Please design the work surface of a home gaming desk, 10,000 a year. Datum: its centre on the underside, x toward the user.

It must offer at least 1,080 x 600 mm and stay within 1,350 x 800 mm. It lies on two bars, 30 mm wide, at y = ±535, running from x = -300 to 275, and on a crossbar at x = -14.8. M6 bolts rise through them and stand 10 mm above the datum plane at (180, ±535), (-270, ±535) and (-14.8, ±180).

Two bought cable grommets, made for a 60 mm bore, go at (-225, ±475). A band 1 mm thick will cover the whole edge afterwards.

People lean on the middle of the front edge with 400 N. Drinks get spilled, and the upper face must show no fixings.

The board is melamine-faced MDF, 18 mm thick. The face sheds spills, and the even core routs cleanly and holds screwed inserts. If only the front 300 mm of depth carried the 400 N between the side bars, the stress would be 107 N m / 16,200 mm³ = 6.6 MPa. MDF breaks at around 20 MPa.

A CNC router cuts everything in one set-up, underside up. The six holes for M6 inserts are 9.5 mm across and 13 mm deep, so 5 mm of board stays over them and the upper face is unbroken. The two 60 mm bores go right through.

The outline is cut 1 mm inside the finished 1,200 x 700 mm to leave room for the band. A shallow curve, 25 mm deep at the middle of the front edge, lets the user sit closer. The front corners are clipped by 75 x 55 mm, and the outer corners are rounded so the band can follow them.

The part in OpenSCAD (millimetres):

```openscad
/* Top. */

$fn = 96;

WIDTH = 1200;
DEPTH = 700;
TOP_T = 18;
CLIP_X = 75;
CLIP_Y = 55;
CORNER_R = 15;
RECESS_W = 650;
RECESS_D = 25;
RECESS_R = 100;
BAND_T = 1;
PILOT_D = 9.5;
PILOT_DEPTH = 13;
GROMMET_X = -225;
GROMMET_Y = 475;
GROMMET_BORE = 60;
FLANGE_T = 1.5;
SIDE_Y = 535;
RAIL = 30;
RAIL_BOLTS_X = [180, -270];
BEAM_BOLT_Y = 180;
LEAN = 35;
FOOT_X = 283;
BRACE_AT = 550;
BRACE_WALL = 1.2;
FLAT_T = 2 * BRACE_WALL;
BRACE_X = FOOT_X - BRACE_AT * sin(LEAN);
BEAM_X = BRACE_X + FLAT_T / 2 + FLANGE_T + RAIL / 2;
SIDES = [-1, 1];
TOP_BOLTS = [
    for (s = SIDES) for (bolt_x = RAIL_BOLTS_X) [bolt_x, s * SIDE_Y],
    for (s = SIDES) [BEAM_X, s * BEAM_BOLT_Y]
];
GROMMETS = [for (s = SIDES) [GROMMET_X, s * GROMMET_Y]];

x = DEPTH / 2;
y = WIDTH / 2;
recess_arc_r = (pow(RECESS_W / 2, 2) + pow(RECESS_D, 2)) / (2 * RECESS_D);
eps = 0.01;

// Board with clipped front corners, inset by the edge band
module clipped_board() {
    offset(r = CORNER_R - BAND_T)
        offset(delta = -CORNER_R)
            polygon([
                [x, y - CLIP_Y], [x - CLIP_X, y], [-x, y],
                [-x, -y], [x - CLIP_X, -y], [x, -y + CLIP_Y]
            ]);
}

// Front edge with its shallow arc, oversized on the other three sides
module recessed_front() {
    offset(r = RECESS_R - BAND_T, $fn = 360)
        offset(delta = -RECESS_R)
            difference() {
                translate([-WIDTH, -WIDTH])
                    square([WIDTH + x, 2 * WIDTH]);
                translate([x - RECESS_D + recess_arc_r, 0])
                    circle(r = recess_arc_r, $fn = 1440);
            }
}

module top() {
    linear_extrude(height = TOP_T)
        intersection() {
            clipped_board();
            recessed_front();
        }
}

module grommet_bores() {
    for (p = GROMMETS)
        translate([p[0], p[1], -eps])
            cylinder(d = GROMMET_BORE, h = TOP_T + 2 * eps);
}

module pilots() {
    for (p = TOP_BOLTS)
        translate([p[0], p[1], -eps])
            cylinder(d = PILOT_D, h = PILOT_DEPTH + eps);
}

difference() {
    top();
    grommet_bores();
    pilots();
}
```
